In each leg pivot of a swimming robot a bearing eye, 5 mm thick, must run beside a link at a nominal gap of 1 mm, with 0.2 mm of end play that doesn't depend on how hard the pivot is tightened. Counted from the link's face, this part stands at zero on an M3 screw, passes through the eye's ball bearing, which has a 5 mm bore and lies 0.2 mm back from the eye's near face, and ends against a flat nut. The eye loads it with up to 220 N sideways and tries to tilt; it works in fresh water, and 120 are needed a year.

If the screw clamped the bearing, every tolerance in its width would end up in the play. So the nut seats on this part alone, and its length sets the play.

It is a flange with a sleeve. The flange is 12 mm across, a wide foot on the link, and 0.9 mm thick; the eye runs on its other face. The sleeve ends at 6.1 mm. Between flange and nut there are 5.2 mm for an eye of 5 mm. Both faces are turned in one chucking, because their distance is what counts.

The sleeve is 4.98 mm outside, so the bearing's inner ring can slide on it, and 3.1 mm inside. The bearing's middle lies 2.3 mm from the flange: 220 × 2.3 / 10.3 = 49 MPa. Stainless 316 bears that and doesn't rust under the running face.

The model, in CadQuery:

```python
"""Pivot spacer. A wide foot for the pivot on its link, and the other face that the eye runs on. The bearing's inner ring is free to slide on its sleeve."""

import cadquery as cq

LINK_T = 5
LAYER = 6
PIVOT_D = 3
PIVOT_BORE = 5
PIVOT_GAP = LAYER - LINK_T  # a spacer keeps the eye this far from its link
THRUST_D, END_PLAY = 12, 0.2  # an eye runs between the faces of spacer and nut, which take its tilt; the spacer's sleeve alone sets their distance
THRUST_FACE, SLEEVE_END, SLEEVE_EDGE = PIVOT_GAP - END_PLAY / 2, PIVOT_GAP + LINK_T + END_PLAY / 2, 0.2
FIT = 0.02
SLIP = 0.1

bore, journal = PIVOT_D + SLIP, PIVOT_BORE - FIT
spacer = (
    cq.Workplane("XY")
    .circle(journal / 2)
    .extrude(SLEEVE_END)
    .faces(">Z")
    .chamfer(SLEEVE_EDGE)
    .union(cq.Workplane("XY").circle(THRUST_D / 2).extrude(THRUST_FACE))
    .cut(cq.Workplane("XY").circle(bore / 2).extrude(SLEEVE_END))
)

result = spacer
```
